Two equal sprockets and a chain keep a desk arm's tray at a constant angle. Design the sprocket, 10 a year.

The shafts are 165 mm apart. The chain is a closed loop of 49 links at 9.525 mm pitch, with 5 mm rollers and 3 mm between its cheeks; one run hangs slightly slack. Each sprocket sits on a 17.6 mm post whose last 5.2 mm has two flats 12 mm apart, with an M3 thread in the tip.

From the post's tip as datum, the chain's middle plane is 0.8 mm outward. The sprocket must also hold back a 24 mm spring or washer, with its face 5 mm back from the tip. A roller has to sit on the line square to the flats, whichever way round the sprocket is fitted. Steady chain pull is 7 N, and 171 N in a rough push.

Two straight runs use 2 × 165 / 9.525 = 34.6 pitches, which leaves 14.4 for the two half wraps. That makes 14 teeth, with a little slack. The number is even, so the teeth lie alike both ways round on the flats. The pitch radius is 21.4 mm.

The teeth are 2.4 mm thick for the 3 mm between the cheeks, and 0.6 mm chamfers on the tips help them find their way in. Roller seats have a 2.6 mm radius, 0.1 mm over the roller's.

A 24 mm hub, 7 mm high, reaches back to the spring. Its pocket is 5 mm deep with 0.2 mm of play on round and flats, so the flats carry the torque. The screw clamps the 2 mm floor on the post's tip.

If one tooth takes the whole 171 N, its 4.3 × 2.4 mm section sees about 17 MPa in shear, so PLA needs a test there. Filament printing makes ten a year without a cutter or mould. The toothed side lies on the bed and the pocket opens upward.

CAD program (CadQuery, mm):

```python
"""Sprocket. Each tooth lies between two arcs about the neighbouring rollers. The floor of the hub's keyed pocket seats on the post's tip.
The hub's face toward the spring or washer lies at z = 0 and the post's tip at z = 5; z points outward."""

from math import acos, cos, degrees, pi, radians, sin
import cadquery as cq

LINK_EDGE = 0.4
RUN_PLAY = 0.4
KEY_PLAY = 0.2
BORE = 18
KEY_FLATS = 12
KEY_LENGTH = 5
CAP_D = 24
CAP_FLOOR = 2
SCREW_HOLE = 3.4
PITCH = 9.525
ROLLER_D = 5
TEETH, TOOTH_THICK, TOOTH_RISE, TOOTH_CHAMFER = 14, 2.4, 2.2, 0.6
PITCH_RADIUS = PITCH / 2 / sin(pi / TEETH)
JOURNAL = BORE - RUN_PLAY
SPROCKET_HEIGHT = KEY_LENGTH + CAP_FLOOR


def polar(radius, angle, about=(0, 0)):
    return about[0] + radius * cos(radians(angle)), about[1] + radius * sin(radians(angle))


step, seat = 360 / TEETH, (ROLLER_D + KEY_PLAY) / 2
flank = PITCH - seat
sweep = degrees(acos(PITCH / 2 / flank))
tooth_plane = cq.Workplane("XY", origin=(0, 0, SPROCKET_HEIGHT - TOOTH_THICK))

# The tips are chamfered, to find their way between the chain's cheeks
blank = (
    tooth_plane.circle(PITCH_RADIUS + TOOTH_RISE)
    .extrude(TOOTH_THICK)
    .faces("|Z")
    .edges()
    .chamfer(TOOTH_CHAMFER)
)

# Round each roller's seat, then up one flank of the tooth and down the other
teeth = tooth_plane.moveTo(*polar(seat, -90 - step / 2, (PITCH_RADIUS, 0)))
for i in range(TEETH):
    angle = i * step
    roller, following = polar(PITCH_RADIUS, angle), polar(PITCH_RADIUS, angle + step)
    ahead, back = angle + 90 + step / 2, angle - 90 + step / 2
    teeth = (
        teeth.threePointArc(polar(seat, angle + 180, roller), polar(seat, ahead, roller))
        .threePointArc(polar(flank, back + sweep / 2, following), polar(flank, back + sweep, following))
        .threePointArc(polar(flank, ahead - sweep / 2, roller), polar(flank, ahead, roller))
    )
teeth = teeth.close().extrude(TOOTH_THICK)

pocket = (
    cq.Workplane("XY")
    .circle((JOURNAL + KEY_PLAY) / 2)
    .extrude(KEY_LENGTH)
    .intersect(cq.Workplane("XY").rect(KEY_FLATS + KEY_PLAY, BORE).extrude(KEY_LENGTH))
)

sprocket = (
    teeth.intersect(blank)
    .union(cq.Workplane("XY").circle(CAP_D / 2).extrude(SPROCKET_HEIGHT))
    .cut(cq.Workplane("XY").circle(SCREW_HOLE / 2).extrude(SPROCKET_HEIGHT))
    .cut(pocket)
    .faces("<Z")
    .wires(cq.selectors.LengthNthSelector(0))
    .edges()
    .chamfer(LINK_EDGE)
)

result = sprocket
```
